- Seals the door of a saw's electrical cabinet against dust and coolant mist.
- Datum: the centre of the door opening, on the front of the fixed frame round it.
- Opening: 627 mm wide and 1,329 mm high, with 5 mm corner radii. It must stay clear for the switchgear plate and the latch.
- Frame: flat steel, 42 mm wide all round the opening. The gasket is glued to its front.
- Door: a flat steel frame on its inside stops 5.5 mm in front of the datum when shut. The door's folded rim leaves a band at least 34 mm wide outside the opening.
- Closing: two pivots on one side and a single hand latch on the other, whose cam draws the door in by up to 3 mm.
- Environment: workshop air outside, warm air from the drives inside.
- One for each cabinet, 40 a year.

One hand latch has to squeeze nearly 4 m of seal, so the gasket must be soft and narrow. It is cut from closed-cell foam, which yields easily and does not soak up mist.

- **Thickness 8 mm:** the shut door presses it to 5.5 mm, or by 31%. That takes up unevenness in the two sheet frames, and the 2.5 mm of squeeze lies within the cam's 3 mm.
- **Width 12 mm:** the ring's area is about 47,500 mm², so each 0.01 MPa of foam pressure costs 475 N at latch and pivots. A wider strip would make the door harder to shut. The closing force is to be tested with the chosen foam.
- **Outline:** 651 × 1,353 mm outside. The inner edge follows the opening, with its 5 mm corners, so nothing hangs into it.
- **One piece:** laser cut as a closed ring, it has no joints to leak. The middle of the sheet is left over, which is acceptable at 40 a year.

The model, in CadQuery:

```python
"""Cabinet gasket."""

import cadquery as cq

SHEET = 2
CABINET_W = 715
CABINET_H = 1417

REBATE_W = 42
GASKET_T = 8


def cabinet_ring(width, height, high):
    opening = (
        cq.Workplane("XY")
        .rect(CABINET_W - 2 * (SHEET + REBATE_W), CABINET_H - 2 * (SHEET + REBATE_W))
        .extrude(high)
        .edges("|Z")
        .fillet(5)
    )
    return cq.Workplane("XY").rect(width, height).extrude(high).cut(opening)


def make_cabinet_gasket():
    return cabinet_ring(CABINET_W - 2 * 32, CABINET_H - 2 * 32, GASKET_T)


result = make_cabinet_gasket()
```
